Datum: midway between two wall holes.

- Connects a robot's pressurised chassis to two valves outside it.
- Wall: 4.76 mm sheet. Two 6.6 mm holes lie 50 mm above and below the datum, and a 16 mm air opening 30 mm above it, all on one vertical line. The joint with the wall is bedded in liquid gasket.
- Relief valve: M16 × 1.5, stud 9 mm long, body 20 mm across. It must pass 42 l/min with the chassis at no more than 850 Pa.
- Purge valve: M10, stud 8 mm long, body 20 mm across and 23 mm high, with a hand lever; passes about 20 l/min.
- Room: a camera boom swings about an upright axis 127 mm out from the wall and 147 mm to one side. It passes 75 mm above the datum within 160 mm of that axis, and 131 mm above it further out.
- Outdoors. One a year.

At 850 Pa there is little pressure to spend, so the passages are wide and short. A 14.5 mm bore runs straight from the wall's opening to the relief valve on the front. At 42 l/min the air moves at 4.2 m/s, a velocity pressure of only 11 Pa.

The purge valve screws into the top, away from the other valve's body and outside the boom's low part. Its 8.5 mm bore drops into the main one. It lies 22 mm out from the wall, because the upper mounting screw's hole crosses behind it and ends 16 mm deep; 1.75 mm of metal remains between them, but the drill's point takes 1.5 mm of that and leaves 0.25 mm at its tip. Should it break through, no air is lost, for the screw's hole opens only to the chassis.

One block, 44 mm wide, 144 high and 40 deep, holds all this, and its top stays 3 mm under the boom. It is milled from 6061-T6. Every hole is drilled square from an outside face and needs no plug. Two M6 threads in the back take screws from inside the chassis.

CAD program (build123d, mm):

```python
"""Air manifold. Holds the purge valve and the relief valve; z = 0 lies on the front wall, y is up."""

from build123d import *

MANIFOLD_SIZE = (40, 44, 144)
MANIFOLD_SCREWS = 50
RELIEF_AT = 30
METRIC = {3: (0.5, 2.5, 3.4, 6.5), 4: (0.7, 3.3, 4.5, 8), 5: (0.8, 4.2, 5.5, 10), 6: (1, 5, 6.6, 11), 8: (1.25, 6.8, 9, 15), 10: (1.5, 8.5, 11, 18)}
UP = (0, 0, 1)
DOWN = (0, 0, -1)
AHEAD = (1, 0, 0)
LEFT = (0, 1, 0)
HANGING = (Align.CENTER, Align.CENTER, Align.MAX)
CUT = Mode.SUBTRACT


def frame(origin, z=UP, x=None):
    return Plane(origin, x_dir=x or (AHEAD if abs(Vector(z).normalized().X) < 1e-9 else LEFT if abs(z[1]) < 1e-9 else UP), z_dir=z).location


def seats(out, points):
    """Places for holes or screws on a face that looks toward out."""
    return [frame(p, out) for p in points]


def level(z, points, out=UP):
    return seats(out, [(x, y, z) for x, y in points])


def holes(places, d, depth):
    with Locations(*places):
        Cylinder(d / 2, depth, align=HANGING, mode=CUT)


def tapped(places, m, depth):
    """Blind threads, with the tap drill's run-on."""
    holes(places, m, depth)
    holes(places, METRIC[m][1], depth + 2 * METRIC[m][0])


def both(half):
    return (-half, half)


def outline(points, on=Plane.XY):
    """A flat shape from corners (x, y) or (x, y, radius)."""
    with BuildSketch() as shape:
        anticlockwise = sum(a[0] * b[1] - a[1] * b[0] for a, b in zip(points, points[1:] + points[:1])) > 0
        Polygon(*[p[:2] for p in points[:: 1 if anticlockwise else -1]], align=None)
        for x, y, r in [p for p in points if len(p) == 3]:
            fillet(shape.vertices().sort_by_distance((x, y, 0))[0], r)
    return on * shape.face()


def panel(x, y, r, z=0):
    return outline([(x[0], y[0], r), (x[1], y[0], r), (x[1], y[1], r), (x[0], y[1], r)], Plane.XY.offset(z))


PURGE_AT = 22  # out from the wall

depth, width, height = MANIFOLD_SIZE
with BuildPart() as manifold:
    extrude(panel(both(width / 2), both(height / 2), 4), depth)
    tapped(level(0, [(0, z) for z in both(MANIFOLD_SCREWS)], DOWN), 6, 14)
    holes(level(depth, [(0, RELIEF_AT)]), 14.5, depth)
    holes(level(depth, [(0, RELIEF_AT)]), 16, 11)
    top = seats(LEFT, [(0, height / 2, PURGE_AT)])
    holes(top, 8.5, height / 2 - RELIEF_AT)
    holes(top, 10, 11)

result = manifold.part
```
